Rain and grit wear the front edge of a drone's wing, where the upper and lower skins also meet in a fine seam. A replaceable guard is wanted for the inner part of the left wing.

- Datum: the aircraft's centreline, measured along the wing.
- A root fairing ends at 210 mm, and the wing parts for transport at 1,150 mm. The guard must not touch either.
- The wing's section is NACA 4415 at the nose. Its chord is 461 mm at 215 mm out and shrinks by 53 mm per metre.
- Cover at least the front 12% of the chord, above and below.
- Stand no more than 1.5 mm proud of the painted plastic skin.
- No heating is asked for. It lives in sun, rain and salt air.
- Yearly need: 24.

A guard that follows a tapering nose for almost a metre is a long, thin gutter. The section grows thicker all the way back to the guard's edges, so the gutter opens rearward and leaves a forming mould freely. ASA stands the weather and bonds well to a plastic skin.

The wall is 0.5 mm. With a 0.1 mm glue line it stands about 0.6 mm proud at its rear edges. At the nose a thicker glue line clears the skins' seam, and it stands about 1 mm proud. Both are inside the limit. The guard is bonded with two-part neutral-cure silicone, which sets right through, even at the nose, where no damp air gets in, and stays soft: a worn one is slit free along an edge and peeled off, and the old silicone is rubbed off the paint before the next goes on.

It runs from about 215 to 1,142 mm. That leaves about 5 mm to the root fairing and at least 6 mm to the transport joint, so the outer wing can be drawn off without catching it. It reaches back about 14.4% of the chord above and 15.9% below: 66 and 73 mm at the inner end, 59 and 65 mm at the outer. One piece wraps the whole nose, so the skins' seam is covered and no new joint faces the rain.

The model, in CadQuery:

```python
"""Left inner boot.

X runs forward from the guard's rear edges and points 6 degrees below the chord line; y runs outward along those edges,
from the aircraft's centreline. The guard is drawn with an even glue line, and is bonded on 0.45 mm further forward.
"""

import math
import cadquery as cq

BOND = 0.1
JOINT = 1150
BOOT_CHORD = 0.155
BOOT_T = 0.5
BOOT_TILT = 6
BOOT_FROM = 215


def naca_4415(u, face):
    camber = 0.25 * (0.8 * u - u * u) if u < 0.4 else (0.2 + 0.8 * u - u * u) / 9
    return camber + face * (0.75 * (0.2969 * u ** 0.5 - 0.126 * u - 0.3516 * u ** 2 + 0.2843 * u ** 3 - 0.1036 * u ** 4) + 0.004 * u)


ROOT, TAPER, HINGE = 472, 0.053, 0.7


def chord(y):
    return ROOT - TAPER * y


def foil_points(y, face, depth, end):
    """One face from the nose to a share end of the chord behind it, depth under the outside."""

    def point(u):
        return cq.Vector((HINGE - u) * chord(y), y, naca_4415(u, face) * chord(y))

    points = [point(0) + cq.Vector(0.15 - depth, 0, 0)]  # a little draft at the parting
    for u in (end * (k / 28) ** 2 for k in range(1, 29)):
        way = (point(u) - point(u - 1e-5)).normalized()
        points.append(point(u) + cq.Vector(-way.z, 0, way.x) * (face * depth))
    points[-1] = cq.Vector(point(end).x, y, points[-1].z)
    return points


def foil_curve(*section):
    points = foil_points(*section)
    return cq.Edge.makeSpline(points, parameters=list(range(len(points))))


def boot_section(y):
    (a, b), (c, d) = (
        [foil_curve(y, face, -proud, BOOT_CHORD + 0.06) for face in (1, -1)]
        for proud in (BOND + BOOT_T, BOND)
    )
    upper = cq.Edge.makeLine(a.endPoint(), c.endPoint())
    lower = cq.Edge.makeLine(d.endPoint(), b.endPoint())
    return cq.Wire.assembleEdges([a, upper, c, d, lower, b])


BOOT = (BOOT_FROM, JOINT - 8)
BOOT_REAR = (HINGE - BOOT_CHORD) * ROOT
BOOT_SWEEP = math.degrees(math.atan((HINGE - BOOT_CHORD) * TAPER))


def make_boot():
    """The dark guard on the leading edge, against rain and grit; it is not heated"""
    sections = [boot_section(y) for y in (BOOT[0] - 25, BOOT[1] + 25)]
    limits = cq.Workplane("XY", origin=(0, BOOT[0], 0)).box(120, BOOT[1] - BOOT[0], 160, centered=(False, False, True))
    return (
        cq.Workplane(obj=cq.Solid.makeLoft(sections, True))
        .translate((-BOOT_REAR, 0, 0))
        .rotate((0, 0, 0), (0, 0, 1), -BOOT_SWEEP)
        .rotate((0, 0, 0), (0, 1, 0), -BOOT_TILT)
        .intersect(limits)
    )


result = make_boot()
```
